Wanted: a sleeve that keeps a signal tower's cable off the inside of its aluminium pole, as added insulation. The pole has a 19 mm bore and is 100 mm long. At its lower end the sleeve stands on a flat ring of the foot, 15.2 to 18.8 mm in diameter, level with the pole's end. At the upper end a soft rubber washer with a 16 mm opening closes the space, and may hang 0.3 mm down into the pole. The cable measures up to 10 mm and is pushed up from below. The sleeve carries no load. It sees -30 to +60 °C, and 20,000 are needed a year.

Nothing here calls for more than a length of extruded PVC tube, sawn off. PVC insulates and stays solid at 60 °C.

An outside diameter of 18 mm leaves 0.5 mm all round, so the sleeve drops into the pole without force, and it still stands on the foot's ring. With a 1 mm wall its bore is 16 mm. That matches the washer's opening, so the cable meets little or no step there.

The length is 99.5 mm, 0.2 mm short of the washer at its lowest. From 20 to 60 °C the sleeve outgrows the pole by about 0.2 mm, so at worst it just touches soft rubber and does not push the joint apart.

The model, in FreeCAD:

```python
"""Liner."""

import FreeCAD as App
import Part
from FreeCAD import Vector

LINER_D, LINER_WALL, LINER_L = 18, 1, 99.5  # insulates the cores from the pole
outer = LINER_D
bore = LINER_D - 2 * LINER_WALL
height = LINER_L

result = Part.makeCylinder(outer / 2, height).cut(Part.makeCylinder(bore / 2, height))
Part.show(result)
```
